Two live blades of a 24 V solenoid coil must stand in exact places on the winding while their wires are soldered and hot moulding compound is then pressed round everything; an insulating holder does this, 20,000 times a year. Take the point midway between the blades' feet, 28 mm above the coil's axis, as datum: the blades, 6.3 x 0.8 mm, stand 9 mm to either side along the axis with their broad faces toward each other, and the winding below is 54 mm across. Two ears on the bobbin, 9 mm apart and 10.4 to 12 mm from the datum along the axis, locate the holder; a 0.55 mm wire rises on the outer side of each blade to touch it, and the whole must pass along a 12 mm slot in the earthed steel can; no compound may creep in beside the blades.

The block is a saddle with two towers, injection moulded in glass-filled nylon, which insulates and stays stiff when the hot compound flows round it.

- **Saddle:** its underside has a 27 mm radius to sit on the winding. It is 24 mm long and 9 mm wide, so one end fits between the bobbin's ears, and 1.5 mm stays free on each side in the can's slot. At the middle it is 1 mm thick, which insulates the blades' feet from the winding.
- **Towers:** 3.5 mm high, each with a blind pocket of 0.8 x 6.26 mm. The 6.3 mm blade is a light press fit and fills the pocket, so no film of compound forms beside it.
- **Notches:** 1.2 mm wide, they run in from both ends through the outer wall of each tower. The wire comes up through them and lies against the bare blade for soldering.

Half a degree of draft lets the towers and pockets leave the mould.

The part in build123d (millimetres):

```python
"""Terminal block. A saddle on the winding, with a blind pocket for each live blade and a notch for each end of the wire."""

from build123d import *

FLANGE_D = 54
LEAD_SLOT = 1.2
BASE_TOP = 37.5
BLADE_W = 6.3
BLADE_T = 0.8
BLADE_R = 9
BLADE_DOWN = 9.5
BLOCK_L, BLOCK_W, TOWER_L, TOWER_H, BLADE_POCKET = 24, 9, 2.8, 3.5, (BLADE_T, BLADE_W - 0.04)  # each blade fills its pocket
DRAFT = 0.5
CUT = Mode.SUBTRACT
POLE_1, POLE_2, POLE_EARTH, POLE_EMPTY = [Rot(Z=angle) * Pos(BLADE_R, 0) for angle in (0, 180, 90, 270)]

with BuildPart() as part:
    Box(BLOCK_L, BLOCK_W, TOWER_H, align=(Align.CENTER, Align.CENTER, Align.MAX))
    with Locations((0, 0, BLADE_DOWN - BASE_TOP)):
        Cylinder(FLANGE_D / 2, BLOCK_L, rotation=(0, 90, 0), mode=CUT)
    with BuildSketch():
        with Locations(POLE_1, POLE_2):
            Rectangle(TOWER_L, BLOCK_W)
    extrude(amount=TOWER_H, taper=DRAFT)
    with BuildSketch(Plane.XY.offset(TOWER_H)):
        with Locations(POLE_1, POLE_2):
            Rectangle(*BLADE_POCKET)
    extrude(amount=-TOWER_H, taper=DRAFT, mode=CUT)
    with BuildSketch(Plane.XY.offset(TOWER_H)):
        with GridLocations(BLOCK_L, 0, 2, 1):
            Rectangle(BLOCK_L - 2 * BLADE_R - BLADE_T + 0.2, LEAD_SLOT)
    extrude(amount=-2 * TOWER_H, taper=DRAFT, mode=CUT)

result = part.part
```
